We need 500,000 frames a year for a 6 mm motor that lies in a 6 mm cradle; the frame also returns the flux of a two-pole magnet. Measured from its front face, a 5.3 mm coil turns inside from 0.7 to 7.1 mm and needs 0.1 mm of air, the 3.8 mm magnet rests against the frame at 1.1 mm, and the end cap's flange seats at 9.3 mm. A 2.03 mm bearing tube is pressed in on the axis from the front, and two 0.55 mm pegs, 0.2 mm long, enter the front 2.15 mm from the axis at 30 and 210 degrees, bringing 10.5 mN m in a jam. The cap has a 5.5 mm plug with two notches, 1 mm wide and 2.4 mm from the axis at their floors, at 140 and 320 degrees, and must be locked there; the air is damp.

The frame must carry flux, grip a tube and fill a 6 mm cradle, so I deep draw it from DC01, a soft magnetic steel, and nickel plate it against damp. The 0.25 mm wall leaves a 5.5 mm bore, just the 0.1 mm of air that the coil needs. The wall saturates, but a thicker one would take the coil's air.

A plain hole in the floor would grip the tube over 0.25 mm at most. I draw a collar inward to 1.1 mm instead; past its 0.4 mm entry radius, 0.7 mm of straight bore is left for the press fit, with 0.03 mm interference. The collar's end is also the magnet's stop.

Two pierced 0.6 mm holes take the pegs. Each peg brings 10.5 / (2 × 2.15) = 2.4 N. Once the cap is in, two dents 0.2 mm deep are staked into the rim. They reach to 2.55 mm from the axis, clear of the notch floors by 0.15 mm.

The part in build123d (millimetres):

```python
"""Can. Frame and flux return; two dents in the rim lock the end cap."""

from build123d import *

BODY_D = 6.0
CAN_L, CAN_T, CAN_R = 9.3, 0.25, 0.4
CAN_BORE = BODY_D - 2 * CAN_T
NECK_D, NECK_L = 2.0, 1.1  # collar drawn inward
KEY_HOLE = 0.6
KEY_R = 2.15
STAKE_R, STAKE_DEPTH, STAKE_ANGLE = 0.5, 0.2, 140
LATCH_ANGLE = 30
FROM_BASE = (Align.CENTER, Align.CENTER, Align.MIN)


def rod(d, z0, z1, mode=Mode.ADD):
    """A cylinder from z0 to z1, as a feature of the part being built."""
    with Locations((0, 0, z0)):
        Cylinder(d / 2, z1 - z0, align=FROM_BASE, mode=mode)


def drawn_can(neck_d=NECK_D):
    """The trimmed cup with its collar."""
    outer, inner, neck = BODY_D / 2, CAN_BORE / 2, neck_d / 2
    with BuildPart() as can:
        with BuildSketch(Plane.XZ) as wall:
            Polygon((neck, 0), (outer, 0), (outer, CAN_L), (inner, CAN_L), (inner, CAN_T),
                    (neck + CAN_T, CAN_T), (neck + CAN_T, NECK_L), (neck, NECK_L), align=None)
            fillet(wall.vertices().group_by(Axis.Y)[1], CAN_R - CAN_T)
            fillet(wall.vertices().group_by(Axis.Y)[0], CAN_R)
        revolve(axis=Axis.Z)
    return can.part


def pierced_can():
    """The can before its rim is staked."""
    cup = drawn_can()
    with BuildPart() as can:
        add(cup)
        with PolarLocations(KEY_R, 2, LATCH_ANGLE):
            rod(KEY_HOLE, 0, CAN_R, Mode.SUBTRACT)
    return can.part


cup = pierced_can()
dents = [Pos(0, 0, CAN_L) * place for place in PolarLocations(BODY_D / 2 + STAKE_R - STAKE_DEPTH, 2, STAKE_ANGLE)]
with BuildPart() as can:
    with Locations(dents):
        Sphere(STAKE_R + CAN_T)
    rod(BODY_D - CAN_T, 0, CAN_L, Mode.INTERSECT)
    add(cup)
    with Locations(dents):
        Sphere(STAKE_R, mode=Mode.SUBTRACT)

result = can.part
```
